Background: this spring bolt holds a bathroom door shut and is pushed in by the strike as the door closes. Zero is the faceplate's outer face, positive out of the door.

- Stand out 10 mm. When pushed fully in, the nose must not slip behind the 1.5 mm faceplate.
- Faceplate opening: a 17.6 mm round, cut to 12.6 mm across the door.
- Barrel: 19.4 mm bore, floor at -32.7 mm with a 1.6 mm corner radius.
- A 15.8 mm spring presses at -15 mm.
- A pull strip, 2 mm thick and 1.35 mm off centre toward the holding side, ends at -6 mm. It is 8.4 mm wide, and 13 mm wide behind -21.4 mm. A 3 mm cross pin at -10.5 mm takes its pull of 150 N.
- On closing, the bolt moves 10.3 mm back over the strip.
- 200,000 closings; 100,000 bolts a year.

The bolt is hollow, stepped and bevelled, and all of that lies along its length, so I die cast it in zinc. It is parted at the shoulder, cross drilled for the pin and nickel plated for wear.

The nose is 12 mm thick and 17 mm high, with a slightly curved bevel and a 1.5 mm flat at its tip. Behind it a 19.1 mm body slides in the barrel, and its shoulder meets the back of the faceplate.

The spring would allow a short body. I carry a skirt round it instead, back to -20.9 mm. That gives 19.4 mm of guide, and it sets the inner stop: the skirt meets the barrel's corner radius after 11.2 mm, with the nose still 0.3 mm inside the faceplate.

Inside, a 9 x 14.4 mm room takes the strip's wide part. A 3.2 x 10.4 mm pocket runs on to 4.8 mm beyond the faceplate, so the strip doesn't touch bottom when the door is slammed.

CAD program (OpenSCAD, mm):

```openscad
// Bolt. z runs out of the door from the lever's axis, 60 behind the faceplate's outer face; x runs toward the holding side.

$fn = 96;
eps = 0.01;

backset = 60;
fit = 0.25;
least_draft = 0.6;
wall_draft = 1.8;
root_r = 0.4;
throw = 10;
frame_play = 0.15;
foot_t = 2.6;
keeper_t = 2.6;
draw_t = 2;
draw_waist = 13;
draw_nose = 8.4;
draw_rim = 1.1;
joggle = 2;
bolt_d = 19.1;
bolt_rear = 39.1;
bolt_seat = 45;
skirt_bore = 16.6;
bolt_room_w = 9;
head_d = 17;
head_t = 12;
bolt_land = 1.5;
nose_room_w = 3.2;
pin_d = 3;
pin_x = 49.5;
plate_t = 1.5;
foot_z = draw_rim + fit; // gap between the pull strip and the lever's foot that draws it
frame_gap = keeper_t + foot_t + foot_z + draw_t + 3 * frame_play;
draw_z = frame_gap / 2 - frame_play - draw_t;
nose_z = draw_z + draw_t / 2 - joggle;
draw_front = pin_x + 1.5 * pin_d;
plate_x = backset - plate_t;
slam = throw + 0.3;
nose_room = draw_front + slam + 2 * fit;
nose = backset + throw;
room = plate_x - 2;

// How far a drafted wall moves over a length.
function lean(length, angle = least_draft) = length * tan(angle);

// A drafted cylinder about z: d at its start, narrowing toward its end.
module cored(d, start, end, angle = least_draft) {
    rotate_extrude()
        polygon([
            [0, start],
            [d / 2, start],
            [d / 2 - lean(abs(end - start), angle), end],
            [0, end]
        ]);
}

// A drafted core with rounded corners, narrowing upward from its origin; root rounds the edge of its end.
module pocket(width, height, r, origin, depth, root = 0) {
    root_x = r - lean(depth - root, wall_draft) - root / cos(wall_draft);
    steps = 16;
    end = root > 0
        ? [for (i = [0:steps])
            let (a = wall_draft + (90 - wall_draft) * i / steps)
            [root_x + root * cos(a), depth - root + root * sin(a)]]
        : [[root_x, depth]];

    translate(origin)
        hull()
            for (x = [-1, 1], y = [-1, 1])
                translate([x * (width / 2 - r), y * (height / 2 - r), 0])
                    rotate_extrude()
                        polygon(concat([[0, -eps], [r, -eps], [r, 0]], end, [[0, depth]]));
}

module bolt_section(inset = 0) {
    offset(r = 1 - inset)
        offset(delta = -1)
            intersection() {
                circle(d = head_d);
                square([head_t, 2 * head_d], center = true);
            }
}

module head() {
    hull() {
        translate([0, 0, plate_x - eps])
            linear_extrude(eps)
                bolt_section();
        translate([0, 0, nose - eps])
            linear_extrude(eps)
                bolt_section(lean(nose - plate_x));
    }
}

// the bevel, which the strike pushes in
module bevel() {
    low = [-head_t / 2, backset - 0.5];
    high = [head_t / 2 - bolt_land, nose];
    bulge = 0.7;
    chord = norm(high - low);
    along = (high - low) / chord;
    r = (chord * chord / 4 + bulge * bulge) / (2 * bulge);
    centre = (low + high) / 2 + (r - bulge) * [along[1], -along[0]];
    middle = atan2(along[0], -along[1]);
    half = asin(chord / 2 / r);
    steps = 48;

    rotate([90, 0, 0])
        linear_extrude(2 * head_d, center = true)
            polygon(concat(
                [for (i = [0:steps])
                    let (a = middle + half - 2 * half * i / steps)
                    centre + r * [cos(a), sin(a)]],
                [[high[0], nose + 1], [low[0] - 1, nose + 1], [low[0] - 1, low[1]]]
            ));
}

module bolt_casting() {
    difference() {
        union() {
            difference() {
                head();
                bevel();
            }
            cored(bolt_d, plate_x, bolt_rear);
        }
        // a skirt round the spring lengthens the guide, and meets the barrel's corner radius before the nose leaves the faceplate
        cored(skirt_bore + 2 * lean(eps, wall_draft), bolt_rear - eps, bolt_seat, wall_draft);
        pocket(bolt_room_w, draw_waist + 1.4, 2.5, [0, 0, bolt_seat], room - bolt_seat);
        // room for the end of the pull strip
        pocket(nose_room_w, draw_nose + 2, 1, [nose_z, 0, room], nose_room - room, root_r);
    }
}

module pin_hole() {
    translate([0, 0, pin_x])
        rotate([0, 90, 0])
            cylinder(d = pin_d, h = 2 * bolt_d, center = true);
}

difference() {
    bolt_casting();
    pin_hole();
}
```
